The last gear in a painting robot's wrist turns the tool flange at 360°/s with 87 N m, or 170 N m at peak. Distances run along its axis from the point where it crosses the axis of the driving bevel. That bevel has 30 teeth of module 3, a 60° pitch cone and a 10 mm face, and the ratio is 1:1. Its teeth are 20° stub teeth, which at the large end stand 2.4 mm above the pitch cone and reach 3 mm below it.

Two bearings, 100 × 116 × 8 mm, stand side by side from 86 to 102. The tool flange must clamp their inner rings with its shoulder at 102; it has a 90 mm pilot reaching back to 99, six M5 screws on a 79 mm circle and a 6 mm dowel on the same circle, midway between two screws. Hoses pass through the middle in a fixed liner, whose X-ring runs in a 65 mm bore at 31. The teeth run in grease. Quantity: 400 a year.

Gear, hollow shaft and flange seat are one piece of 42CrMo4, so nothing between the teeth and that seat can slip. It is turned, its 30 teeth are milled and hardened, and the seats and bore are ground in one holding. The track for the liner's X-ring is hardened too.

The bearing seat is 100.02 mm, a light press, and ends at 101.6. That is 0.4 mm short of the flange's shoulder, so the screws clamp the bearing rings and not this part. A 90 mm recess centres the flange, and a reamed hole takes the dowel that carries the torque.

Between teeth and bearings the outside is cut down to 72 mm to save weight at the arm's tip. The wall there is 3.5 mm. At 170 N m the tooth force is about 4.4 kN; 55 mm from the neck's end it bends the tube to about 20 MPa, so the neck is strong enough.

CAD program (build123d, mm):

```python
"""Twist bevel."""

from collections import namedtuple
from math import acos, copysign, cos, pi, radians, sin, tan
from build123d import *

OBLIQUE = 60  # degrees between this gear's axis and the driving bevel's
PITCH = {3: 0.5, 4: 0.7, 5: 0.8, 6: 1, 8: 1.25, 10: 1.5, 12: 1.75, 16: 2}  # ISO 261 coarse
PRESS = 0.02
LEAD_IN = 0.5
NIP = 0.2
SEAL_LEAD_ANGLE = 30
BEVEL_BACKLASH = 0.02
BEVEL_MODULE, BEVEL_ADDENDUM, BEVEL_DEDENDUM = 3, 2.4, 3  # stub teeth
Bevel = namedtuple("Bevel", "teeth face")
TWIST_BEVEL = Bevel(30, 10)
WRIST_BORE = 65
IDLER_BEARING = (100, 116, 8)
FLANGE_BEARINGS_Z = (86, 94)
FLANGE_PILOT_D = 90
FLANGE_PILOT_Z = 99
Cut = namedtuple("Cut", "kind at points d top bottom rough lead", defaults=(0, 0))
HERE = Location()


def polar(r, *angles):
    return [(r * cos(radians(a)), r * sin(radians(a))) for a in angles]


def circle_of(n, r, start=0.5):
    """n places round a circle, the first so many steps from x."""
    return polar(r, *(360 * (k + start) / n for k in range(n)))


def lead_in(cut):
    """Depth of the cone at a seat's mouth, and its angle to the axis."""
    return (cut.lead, SEAL_LEAD_ANGLE) if cut.lead else (LEAD_IN, 45)


def reaming_stock(d):
    return 0.2 if d <= 13 else 0.5


def cut_section(cut):
    """Half the section of what a cut takes away, as (radius, depth)."""
    r, depth, point = cut.d / 2, abs(cut.top - cut.bottom), 1 / tan(radians(59))
    if cut.kind in ("tap", "ream"):
        core, more = (r - PITCH[cut.d] / 2, 2.5 * PITCH[cut.d]) if cut.kind == "tap" else (r - reaming_stock(cut.d) / 2, 1)
        return [(0, -0.5), (r, -0.5), (r, depth), (core, depth), (core, depth + more), (0, depth + more + core * point)]
    if cut.kind == "mark":
        return [(0, -0.5), (r, -0.5), (r, depth), (0, depth + r * point)]
    if cut.kind == "seat":
        lead, angle = lead_in(cut)
        mouth = r + lead * tan(radians(angle))
        return [(0, -0.5), (mouth, -0.5), (mouth, 0), (r, lead), (r, depth), (0, depth)]
    if cut.kind == "spigot":
        return [(r - LEAD_IN, 0), (cut.rough / 2, 0), (cut.rough / 2, depth), (r, depth), (r, LEAD_IN)]
    if cut.kind == "shoulder":
        return [(r, 0), (cut.rough / 2, 0), (cut.rough / 2, depth), (r, depth)]
    past = 0.5 if cut.kind in ("drill", "tap through", "ream through") else 0
    return [(0, -0.5), (r, -0.5), (r, depth + past), (0, depth + past)]


def machine(cuts):
    """Takes the cuts out of the part that is being built."""
    tools = []
    for cut in cuts:
        way = copysign(1, cut.bottom - cut.top)
        half = Face(Wire.make_polygon([(r, 0, cut.top + way * depth) for r, depth in cut_section(cut)]))
        tool = Solid.revolve(half, 360, Axis.Z)
        tools += [cut.at * Pos(*p) * Rot(0, 0, 17) * tool for p in cut.points]
    add(tools, mode=Mode.SUBTRACT)


Turned = namedtuple("Turned", "outside inside grooves necks", defaults=((), (), ()))


def steps(z, *sizes):
    """Corners of a stepped line that starts at z; each size is (diameter, z at which it ends)."""
    starts = [z, *(end for _, end in sizes)]
    return [p for start, (d, end) in zip(starts, sizes) for p in ((d, start), (d, end))]


def chamfered(line, side):
    """A turned line as (radius, z), with a lead-in on each square outer corner; side is 1 outside and -1 in a bore."""
    points = [complex(d / 2, z) for d, z in line]
    points, out = [points[0] - 2 * side, *points, points[-1] - 2 * side], []
    for a, b, c in zip(points, points[1:], points[2:]):
        u, v, size = (b - a) / abs(b - a), (c - b) / abs(c - b), min(LEAD_IN, abs(b - a) / 3, abs(c - b) / 3)
        out += [b - u * size, b + v * size] if side * (v / u).imag > 0.99 else [b]
    return [(p.real, p.imag) for p in out]


def turn(shape):
    """Adds a turned body to the part that is being built."""
    outside = chamfered(shape.outside, 1)
    inside = chamfered(shape.inside, -1) if shape.inside else [(0, outside[0][1]), (0, outside[-1][1])]
    with BuildSketch(Plane.XZ) as half:
        Polygon(*outside, *inside[::-1], align=None)
        for reliefs, side in ((shape.grooves, Align.MAX), (shape.necks, Align.MIN)):
            for d, z0, z1 in reliefs:
                with Locations((d / 2, z0)):
                    Rectangle(d / 2, z1 - z0, align=(side, Align.MIN), mode=Mode.SUBTRACT)
    revolve(half.sketch, Axis.Z)


def half_tooth(module, teeth, r, backlash, angle=20):
    """Half the angle that an involute tooth fills at radius r."""
    involute = lambda a: tan(a) - a
    base = module * teeth / 2 * cos(radians(angle))
    return (pi * module / 2 - backlash) / (module * teeth) + involute(radians(angle)) - involute(acos(min(base / r, 1)))


CONE = radians(90 - OBLIQUE / 2)  # pitch cone of each bevel gear; its apex is where the two axes meet


def cone_length(bevel):
    return BEVEL_MODULE * bevel.teeth / 2 / sin(CONE)


def bevel_point(bevel, height, toe=False):
    """(diameter, distance from the apex) of a point that stands so high over the pitch cone, at the heel or the toe."""
    length = cone_length(bevel)
    k = 1 - bevel.face / length if toe else 1
    return 2 * k * (length * sin(CONE) + height * cos(CONE)), k * (length * cos(CONE) - height * sin(CONE))


def bevel_face(bevel, bore):
    """The blank's line from the heel's tip over the toe to the bore."""
    foot = bevel_point(bevel, -1.25 * BEVEL_DEDENDUM, toe=True)
    return [bevel_point(bevel, BEVEL_ADDENDUM), bevel_point(bevel, BEVEL_ADDENDUM, toe=True), foot, (bore, foot[1])]


def bevel_flank(bevel, height):
    """A point of the flank at the heel, for a gap that lies on x."""
    d, z = bevel_point(bevel, height)
    teeth = bevel.teeth / cos(CONE)
    angle = (pi / teeth - half_tooth(BEVEL_MODULE, teeth, BEVEL_MODULE * teeth / 2 + height, BEVEL_BACKLASH)) / cos(CONE)
    return Vector(d / 2 * cos(angle), d / 2 * sin(angle), z)


def cut_bevel_teeth(bevel, apex, start):
    """Cuts straight bevel teeth; the first gap lies so many pitches from x."""
    left = [bevel_flank(bevel, h) for h in (-BEVEL_DEDENDUM, 0, BEVEL_ADDENDUM + 0.4)]
    ends = []
    for k in (0.72, 1.1):
        a, b = [p * k for p in left], [Vector(p.X, -p.Y, p.Z) * k for p in left]
        ends.append(Wire([Edge.make_three_point_arc(*a), Edge.make_line(a[2], b[2]), Edge.make_three_point_arc(*b[::-1]), Edge.make_line(b[0], a[0])]))
    gap = Solid.make_loft(ends, True)
    add([apex * Rot(0, 0, 360 * (k + start) / bevel.teeth) * gap for k in range(bevel.teeth)], mode=Mode.SUBTRACT)


def make_turned(shape, cuts=()):
    with BuildPart() as piece:
        turn(shape)
        if cuts:
            machine(cuts)
    return piece.part


FLANGE_SCREW_R, FLANGE_SHOULDER_Z, FLANGE_RECESS_Z = 39.5, FLANGE_BEARINGS_Z[1] + IDLER_BEARING[2], FLANGE_PILOT_Z - 2 * NIP
FLANGE_POINTS, FLANGE_DOWEL = circle_of(6, FLANGE_SCREW_R, 0), polar(FLANGE_SCREW_R, 90)
TWIST_FACE = bevel_face(TWIST_BEVEL, WRIST_BORE)
TWIST_CROWN_D = TWIST_FACE[0][0]
TWIST_GEAR = Turned(
    [*TWIST_FACE[1::-1], (TWIST_CROWN_D, 80)] + steps(80, (IDLER_BEARING[0] + 5, FLANGE_BEARINGS_Z[0]), (IDLER_BEARING[0] + PRESS, FLANGE_SHOULDER_Z - 2 * NIP)),
    [*TWIST_FACE[1:], (WRIST_BORE, FLANGE_RECESS_Z), *steps(FLANGE_RECESS_Z, (FLANGE_PILOT_D, FLANGE_SHOULDER_Z - 2 * NIP))],
    necks=[(72, 36, 79)],
)
TWIST_GEAR_CUTS = [Cut("tap", HERE, FLANGE_POINTS, 5, FLANGE_RECESS_Z, FLANGE_RECESS_Z - 11), Cut("ream", HERE, FLANGE_DOWEL, 6, FLANGE_RECESS_Z, FLANGE_RECESS_Z - 8)]
TWIST_GEAR_CROWNS = [(TWIST_BEVEL, HERE, 0)]
shape = TWIST_GEAR
crowns = TWIST_GEAR_CROWNS
cuts = TWIST_GEAR_CUTS

with BuildPart() as gear:
    add(make_turned(shape, cuts))
    for crown in crowns:
        cut_bevel_teeth(*crown)

result = gear.part
```
